- Fixed pivot for a sprung arm beside the hull of a tracked carrier. It also ties the side frame to the hull.
- Datum: the track's middle plane, positive outward.
- Hull tube: 25 mm bore, from -47.0 inward for 73 mm. An M8 bolt crosses it at -72.0.
- Two frame plates, 25.1 mm holes, between ±39.1 and ±47.0.
- Two oil-filled bronze bushes in the arm, 25.04 mm bore, lie between the plates and rock through 14 degrees.
- A 2 mm bronze washer, 50 mm across, lies on the outer plate. The pin must hold plate and washer on.
- Load: 6.8 kN across the pin at the middle plane, at full bump.
- Mud and water. The pin must come out from outside after years of service.
- 120 a year.

I treat the pin as a cantilever from the hull tube and ignore any help from the frame. Then 6.8 kN at 47 mm gives 320 N m. On a 24.95 mm solid bar that is 210 MPa, comfortable for 42CrMo4.

It is turned in one piece, 173 mm long. One plain diameter of 24.95 mm serves tube, plates and bushes, and leaves 0.09 mm of play in the bushes. Hard chrome gives them a smooth surface that doesn't rust.

A flat head, 42 mm across and 7 mm thick, bears on the bronze washer and keeps the outer plate on. The pin reaches 70 mm into the tube. An 8.4 mm cross hole, 25 mm in from the tube's mouth, takes the M8 bolt, which stops the pin from turning or creeping out.

An M6 thread, 16 mm deep from the head's face, takes a puller when the pin has stuck.

CAD program (FreeCAD, mm):

```python
"""Front pin."""

import FreeCAD as App
import Part
from FreeCAD import Vector

THICK = 7.94
PITCH = {3: 0.5, 4: 0.7, 5: 0.8, 6: 1, 8: 1.25, 12: 1.75, 16: 2}  # ISO 261 coarse
TAP_DRILL = {3: 2.5, 4: 3.3, 5: 4.2, 6: 5, 8: 6.8, 16: 14}
TAP_DEPTH = 16
CLEAR = {3: 3.4, 4: 4.5, 5: 5.5, 6: 6.6, 8: 8.4}
MAIN_U = 39.1
FRAME_U = MAIN_U + THICK
PIVOT_D = 25
PIVOT_DEPTH = 70
PIVOT_BOLT = 25


def half_section(steps, start=0, edge=0.5):
    """Half the section of a turned piece. Steps are (diameter, z at which it ends); outer corners are chamfered."""
    corners = [Vector(0, 0, start)]
    for diameter, end in steps:
        corners += [Vector(diameter / 2, 0, start), Vector(diameter / 2, 0, end)]
        start = end
    corners.append(Vector(0, 0, start))

    points = []
    for before, corner, after in zip(corners[-1:] + corners, corners, corners[1:] + corners[:1]):
        back, on = before - corner, after - corner
        size = min(edge, 0.4 * back.Length, 0.4 * on.Length)
        if corner.x > 0 and back.cross(on).y > 0 and size >= 0.15:
            points += [corner + back * (size / back.Length), corner + on * (size / on.Length)]
        else:
            points.append(corner)
    return Part.Face(Part.makePolygon(points + points[:1]))


def tapped_holes(shape, mouths, out, size, depth):
    """Blind tapped holes, drilled three pitches deeper than their thread."""
    for mouth in mouths:
        shape = shape.cut(Part.makeCylinder(size / 2, depth, mouth, out * -1))
        shape = shape.cut(Part.makeCylinder(TAP_DRILL[size] / 2, depth + 3 * PITCH[size], mouth, out * -1))
    return shape


def cross_hole(shape, z, diameter):
    return shape.cut(Part.makeCylinder(diameter / 2, 100, Vector(-50, 0, z), Vector(1, 0, 0)))


start = -FRAME_U - PIVOT_DEPTH
section = half_section([(PIVOT_D - 0.05, FRAME_U + 2), (42, FRAME_U + 9)], start=start, edge=1)
pin = section.revolve(Vector(0, 0, 0), Vector(0, 0, 1), 360)
pin = cross_hole(pin, -FRAME_U - PIVOT_BOLT, CLEAR[8])
pin = tapped_holes(pin, [Vector(0, 0, FRAME_U + 9)], Vector(0, 0, 1), 6, TAP_DEPTH)  # for a puller

result = pin.removeSplitter()
Part.show(result)
```
